This is one side plate of an omnidirectional wheel; two identical ones, facing each other, hold ten rollers. Measure from the wheel's centre. The plate's inner face is 42 mm from mid-width, on a hub with a 91 mm spigot and five M6 screws on a 106 mm circle. Roller axes pass 83.5 mm from the wheel axis, tilted 45° to it, with each roller's outer end leaning clockwise seen from outside. Each roller turns on a sleeve 92 mm long, clamped end to end by an M6 bolt. A guard disc is fixed by five M4 screws on a 140 mm circle. The floor is at 101.5 mm radius. One end of a roller takes up to 2.1 kN towards the wheel axis, and 670 N along the roller. Yearly need: 800.

The sleeve's ends are square, so each needs a face at right angles to a 45° axis. Bending a tab by 45° out of a flat plate gives that without machining. The plate is 5 mm S355, laser-cut with ten fingers.

The radial load bends the finger edgeways in its neck, 24.4 mm wide, with its middle 27 mm beside the bolt. On every other finger the guard disc's M4 hole lies in the neck and leaves it 374 mm³: 2100 × 27 / 374 mm³ = 152 N/mm². The load also bends the neck out of the plate's plane, which the clamped sleeve and the opposite plate help to resist; that part is still to be tested. Force along the roller bends the tab the weak way, most where the bend leaves the flat plate, 16.6 mm from the roller's axis: 670 × 16.6 / 100 mm³ = 111 N/mm² if one tab took it all.

Relief slots beside the bends keep them from tearing into the hub. The tabs reach 98 mm radius, nearly 4 mm short of the floor. A 91.4 mm bore drops over the spigot, and the bolt holes are 6.2 mm, close on M6, so the rollers sit true. Turned over, the same plate fits the wheel's other side.

The part in FreeCAD (millimetres):

```python
"""Left star."""

import math
import FreeCAD as App
import Part
from FreeCAD import Vector

CLEAR = {3: 3.4, 4: 4.5, 5: 5.5, 6: 6.6, 8: 9, 12: 13}  # clearance holes
WHEEL_R = 101.5
SPOKES = 5
DISC_SCREW_R, DISC_SCREWS = 70, 5
ROLLERS = 10
ROLLER_ANGLE = 45
ROLLER_R = 18
ROLLER_AT = WHEEL_R - ROLLER_R
ROLLER_SPAN = 92
BOLT_FIT = 6.2
STAR_T, STAR_HUB_R, STAR_BORE, TAB_R, TAB_ROOT, FINGER_BACK, RELIEF_R = 5, 62, 91.4, 7, (68, 92), (48, -12), 3
RING_W = 84
WHEEL_SCREW_R = 53


def flange(root, outward, toward, width, t, outline, angle=90):
    """A bend of radius t and its leg. root: the middle of the bend's start, on the inner face; the outline has x along the bend and y along the leg."""
    start = App.Placement(root, App.Rotation(outward.cross(toward), outward, toward, "ZXY"))
    centre, axis = Vector(0, 0, t), Vector(1, 0, 0)
    section = Part.Face(Part.makePolygon([
        Vector(-width / 2, 0, -t), Vector(width / 2, 0, -t),
        Vector(width / 2, 0, 0), Vector(-width / 2, 0, 0), Vector(-width / 2, 0, -t),
    ]))
    bend = section.revolve(centre, axis, angle)
    leg = outline.extrude(Vector(0, 0, -t)).rotated(centre, axis, angle)
    return bend.fuse(leg).transformed(start.toMatrix())


def holes(*patterns):
    """Round holes: each pattern is a diameter and its places."""
    return [Part.makeCylinder(d / 2, STAR_T, Vector(x, y, RING_W / 2)) for d, places in patterns for x, y in places]


def circle(r, count, start=0):
    return [(r * math.cos(math.radians(a)), r * math.sin(math.radians(a))) for a in (start + k * 360 / count for k in range(count))]


def make_right_star():
    """A side plate with a tab for each roller; turned over, it serves on the wheel's other side."""
    a = math.radians(ROLLER_ANGLE)
    heel = ROLLER_SPAN / 2 / math.cos(a) - RING_W / 2 * math.tan(a)  # where the tab's face meets the plate's
    setback = STAR_T * math.tan(a / 2)
    reach = (RING_W / 2 - ROLLER_SPAN / 2 * math.sin(a)) / math.cos(a) - setback  # from the bend to the roller's axis
    (inner, outer), root = TAB_ROOT, heel - setback
    middle, half = (inner + outer) / 2, (outer - inner) / 2
    eye = Vector(middle - ROLLER_AT, reach, 0)  # the tab's x runs toward the wheel's axis

    def flank(s):
        v = Vector(s * half, 0, 0) - eye
        turn = App.Rotation(Vector(0, 0, 1), s * math.degrees(math.acos(TAB_R / v.Length)))
        return eye + turn.multVec(v) * (TAB_R / v.Length)

    sides = Part.makePolygon([flank(-1), Vector(-half, 0, 0), Vector(half, 0, 0), flank(1)])
    end = Part.Arc(flank(1), eye + Vector(0, TAB_R, 0), flank(-1)).toShape()
    bolt = Part.Wire(Part.makeCircle(BOLT_FIT / 2, eye))
    tab = Part.makeFace([Part.Wire(sides.Edges + [end]), bolt], "Part::FaceMakerBullseye")

    z = RING_W / 2
    edge = Part.makePolygon([
        Vector(inner - 2 * RELIEF_R, root, z), Vector(FINGER_BACK[0], root, z),
        Vector(FINGER_BACK[0], FINGER_BACK[1], z), Vector(outer, 0, z),
        Vector(outer, root, z), Vector(inner, root, z),
    ])
    relief = Part.Arc(
        Vector(inner, root, z), Vector(inner - RELIEF_R, root - RELIEF_R, z), Vector(inner - 2 * RELIEF_R, root, z)
    ).toShape()
    finger = Part.Face(Part.Wire(edge.Edges + [relief])).extrude(Vector(0, 0, STAR_T))
    arm = finger.fuse(flange(Vector(middle, root, z), Vector(0, 1, 0), Vector(0, 0, -1), 2 * half, STAR_T, tab, ROLLER_ANGLE))

    hub = Part.makeCylinder(STAR_HUB_R, STAR_T, Vector(0, 0, z))
    star = hub.multiFuse([arm.rotated(Vector(0, 0, 0), Vector(0, 0, 1), k * 360 / ROLLERS) for k in range(ROLLERS)])
    star = star.cut(holes((STAR_BORE, [(0, 0)]), (CLEAR[6], circle(WHEEL_SCREW_R, SPOKES)), (4, circle(DISC_SCREW_R, DISC_SCREWS))))
    return star.removeSplitter()


result = make_right_star().mirror(Vector(0, 0, 0), Vector(0, 1, 0))
Part.show(result)
```
